Fingers and grinding dust must be kept from a toothed slewing ring and its pinion, which hang under a steel plate in the head of a sheet lifter. From the ring's axis and the plate's underside, the ring measures 276 mm over its teeth. The pinion, 66 mm over its teeth, turns 165 mm off the axis and ends with its washer 48 mm down. Below the ring turns a disc of 308 mm diameter whose top face is 50 mm down, on frame tubes whose tops are 62 mm down. Pad holders, with tops also 50 mm down, are locked as near as 210 mm to the axis. The guard carries nothing but takes knocks, and it is welded to the plate. Sixty are wanted each year.

A round guard large enough for the pinion would reach about 200 mm from the axis on every side. This one follows the two gears instead: 160 mm outside radius round the ring, 42 mm round the pinion, and straight flanks between them. The inside clears the ring's teeth by 19 mm and the pinion's by 6 mm. The nose ends 207 mm from the axis, 3 mm short of the nearest holder.

It is 54 mm high. That covers the pinion's washer by 6 mm and laps 4 mm over the edge of the turning disc, with a 3 mm gap round the disc. Under the pinion the guard alone leaves the nose open, up to 50 mm wide beside the disc, where fingers and dust would reach the teeth. A 3 mm steel cover closes the nose, flush with the guard's lower edge; it is a piece of its own, asked of the head's designer. That leaves 3 mm under the pinion's washer, and an inner edge cut to 157 mm radius about the ring's axis clears the disc by 3 mm. The cover's ends taper along the flanks to 3 mm wide, so no gap beside the disc is over 6 mm. The pinion goes in from below, so the cover is fitted after it and before the disc: two lips turned up inside the straight flanks are tapped M4, and two M4 x 8 screws through 4.5 mm holes in each flank hold them. The holes are 15 mm above the guard's lower edge, 20 and 40 mm back from the nose's curve. The lips are 3 mm thick and 36 mm long, centred on the holes, and reach 22 mm above that edge; they and the screws' ends clear the pinion's teeth by nearly 5 mm. Without the cover, hands must keep clear there while the head is powered. The frame tubes pass 8 mm below.

The piece is a 3 mm S235 strip about 1.04 m long, laser-cut, rolled to the two radii and welded shut. At 60 a year that needs no press tool.

The part in CadQuery (millimetres):

```python
"""Ring guard. The guard round ring and pinion; the pinion lies toward +x.

The origin is on the ring's axis at the guard's lower edge; the plate's underside is at z = 54.
"""

from math import acos, cos, sin
import cadquery as cq

SIDES = (-1, 1)
MODULE = 3
RING_TEETH = 90
PINION_TEETH = 20
MESH = MODULE * (RING_TEETH + PINION_TEETH) / 2
DRUM_R, DRUM_T, DRUM_H, DRUM_NOSE_R = 160, 3, 54, 42
DRUM_SPREAD = acos((DRUM_R - DRUM_NOSE_R) / MESH)
COVER_SCREWS, COVER_SCREW_Z, COVER_HOLE = (20, 40), 15, 4.5  # M4, measured back along each flank from the nose's curve

ca, sa = cos(DRUM_SPREAD), sin(DRUM_SPREAD)


def drum_body(inset):
    big, small = DRUM_R - inset, DRUM_NOSE_R - inset
    return (
        cq.Workplane("XY")
        .moveTo(big * ca, -big * sa)
        .threePointArc((-big, 0), (big * ca, big * sa))
        .lineTo(MESH + small * ca, small * sa)
        .threePointArc((MESH + small, 0), (MESH + small * ca, -small * sa))
        .close()
        .extrude(DRUM_H)
    )


drum = drum_body(0).cut(drum_body(DRUM_T))

# Holes in the flanks for the screws of the cover under the pinion
for s in SIDES:
    for back in COVER_SCREWS:
        x, y = MESH + DRUM_NOSE_R * ca - back * sa, s * (DRUM_NOSE_R * sa + back * ca)
        flank = cq.Plane(origin=(x, y, COVER_SCREW_Z), xDir=(0, 0, 1), normal=(ca, s * sa, 0))
        # through this flank only
        drum = drum.cut(cq.Workplane(flank).circle(COVER_HOLE / 2).extrude(-2 * DRUM_T))

result = drum
```
